Four of these carry the upper half of a mobile robot on its base, eight a year in all. Each stands on a 3 mm steel deck and holds up a 5 mm aluminium plate, whose underside is 308 mm above the deck. Deck and plate each have one 9 mm hole on the post's axis. On the rear two, a 12 mm round rod also butts against the rear face, pointing to the rear, with its axis 212 mm above the deck; its end has an M4 thread 12 mm deep. Take 350 N of compression per post and 30 N sideways at the top, with both ends held. There is a clear space 32 mm square round each. It is dry indoors.

I saw the posts from 30 x 30 slotted aluminium profile to 308 mm. Its core has a bore that takes an M8 thread, so one screw at each end does the fixing with no brackets or welds. The threads are 22 mm deep, more than either screw needs.

The sideways load bends a post with 30 N x 154 mm = 4.6 N m at each end. Over half the 30 mm face that adds about 310 N to the screw, little for an M8.

For the rod I drill one 4.5 mm hole right across at 212 mm. An M4 cap head, 7 mm wide, sinks into the 8.2 mm slot opposite and bears on the core, so a 30 mm screw reaches 9 mm into the rod. All four posts get the hole, and then there is only one kind to make and fit.

The model, in build123d:

```python
"""Low post."""

from build123d import *

CLEAR = {3: 3.4, 4: 4.5, 5: 5.5, 6: 6.6, 8: 9}  # ISO 273 clearance holes
DECK_Z = 183
POST, POST_SLOT, POST_CORE = 30, 8.2, 12  # 30 x 30 profile, slot 8
WAIST_Z = 491
STUD_Z = 395
BASE = (Align.CENTER, Align.CENTER, Align.MIN)
HANG = (Align.CENTER, Align.CENTER, Align.MAX)
UP = (0, 0, 1)
BACK = (0, 1, 0)


def facing(point, way):
    """A place at the point, with its z along the way."""
    return Plane(origin=point, z_dir=way).location


def drill(places, d, depth):
    """Flat-bottomed holes in the part being built, from each place against its z."""
    with Locations(*places):
        Cylinder(d / 2, depth, align=HANG, mode=Mode.SUBTRACT)


def rounded(corners):
    """A polygon of corners (u, v) or (u, v, radius)."""
    with BuildSketch() as shape:
        Polygon(*[corner[:2] for corner in corners], align=None)
        for u, v, radius in (corner for corner in corners if len(corner) == 3):
            fillet(shape.vertices().sort_by_distance((u, v, 0))[0], radius)
    return shape.sketch


def along_z(section, z0, z1, mode=Mode.ADD):
    extrude(Plane.XY.offset(z0) * section, z1 - z0, dir=UP, mode=mode)


def rod(d, z0, z1, mode=Mode.ADD):
    with Locations((0, 0, z0)):
        Cylinder(d / 2, z1 - z0, align=BASE, mode=mode)


TAP_DRILL = {3: 2.5, 4: 3.3, 5: 4.2, 6: 5, 8: 6.8}
POST_TAP = 22
LOW_L = WAIST_Z - DECK_Z
LOW_CROSS = [facing((0, POST / 2, STUD_Z - DECK_Z), BACK)]
POST_LIP, SLOT_WIDE = 2.2, 16.5


def post_outline():
    face, core = POST / 2, POST_CORE / 2
    half = [(core, core - 1.75), (SLOT_WIDE / 2 + 1.75, SLOT_WIDE / 2), (face - POST_LIP, SLOT_WIDE / 2), (face - POST_LIP, POST_SLOT / 2),
            (face, POST_SLOT / 2), (face, face - 1.5)]
    side = [(x, -y) for x, y in reversed(half)] + half
    return [*side, *[(-y, x) for x, y in side], *[(-x, -y) for x, y in side], *[(y, -x) for x, y in side]]


length = LOW_L
cross_holes = LOW_CROSS

with BuildPart() as post:
    along_z(rounded(post_outline()), 0, length)
    rod(TAP_DRILL[8], 0, length, Mode.SUBTRACT)
    drill([Pos(0, 0, length), Rot(180, 0, 0)], 8, POST_TAP)
    drill(cross_holes, CLEAR[4], POST)

result = post.part
```
